Behind the foam of a wheelchair's backrest lies a board that closes the back and holds the cushion. Heights are along the reclined back, from the bend in its posts.

- Two 20 mm cross tubes at 100 and 255 mm. The board lies against their rear side, and each tube has M5 threads 140 mm each side of the middle.
- The cushion is 370 mm wide, glued to the board, and rolls back under its lower edge.
- A cross brace passes behind at 76 mm. It leaves 23 mm behind the tubes at 173 mm from the middle, and less farther out.
- On stairs the rider lies back 30 degrees: 1,560 x sin 30 = 780 N, partly through the foam between the tubes.
- Yearly need: 500. Damp, and seen from behind.

This is a flat panel with four holes, so it is routed from plywood and painted; the foam glues well to it, and no tool is needed.

The rider pushes the board away from the tubes, so only the screws hold it, and it bends most across the chair, where they are 280 mm apart. Taking the whole 780 N spread between them, the bending moment is 780 x 280 / 8 = 27.3 N m. At 9 mm thick and 212 high, that is 27.3 N m over 2.86 cm³, or 9.5 MPa, which is still light for birch plywood: it bears some 30 MPa even across its face grain. The load pulls the board off the tubes, at most 195 N on each of the four screws, so these have washers under their heads.

The width lets the foam overhang each side edge by 12 mm and keeps the board clear of the brace. It runs from 64 to 276 mm, past both tubes, with at least 18 mm of wood beyond the holes. The corners are rounded 12 mm. The 5.5 mm holes allow for the welded tubes' position.

The model, in FreeCAD:

```python
"""Back board."""

import FreeCAD as App
import Part
from FreeCAD import Vector

BOARD = 9  # plywood behind the back cushion
CLEAR = {3: 3.4, 4: 4.5, 5: 5.5, 6: 6.6, 8: 8.4}  # clearance holes
BACK_TUBES = (100, 255)
BACK_SCREW_Y = 140
BACK_BOARD_U = (64, 276)
CUSHION_Y = 185
RIGHT, LEFT = SIDES = (1, -1)


def holes(diameter, points):
    """Cylinders through the board."""
    return [Part.makeCylinder(diameter / 2, BOARD + 2, Vector(x, y, -1)) for x, y in points]


width = 2 * CUSHION_Y - 24
board = Part.makeBox(
    BACK_BOARD_U[1] - BACK_BOARD_U[0], width, BOARD, Vector(BACK_BOARD_U[0], -width / 2, 0)
)
corners = [
    e
    for e in board.Edges
    if abs(e.Vertexes[0].Point.z - e.Vertexes[-1].Point.z) > BOARD / 2
]
board = board.makeFillet(12, corners)
board = board.cut(
    holes(CLEAR[5], [(u, side * BACK_SCREW_Y) for u in BACK_TUBES for side in SIDES])
)

result = board
Part.show(result)
```
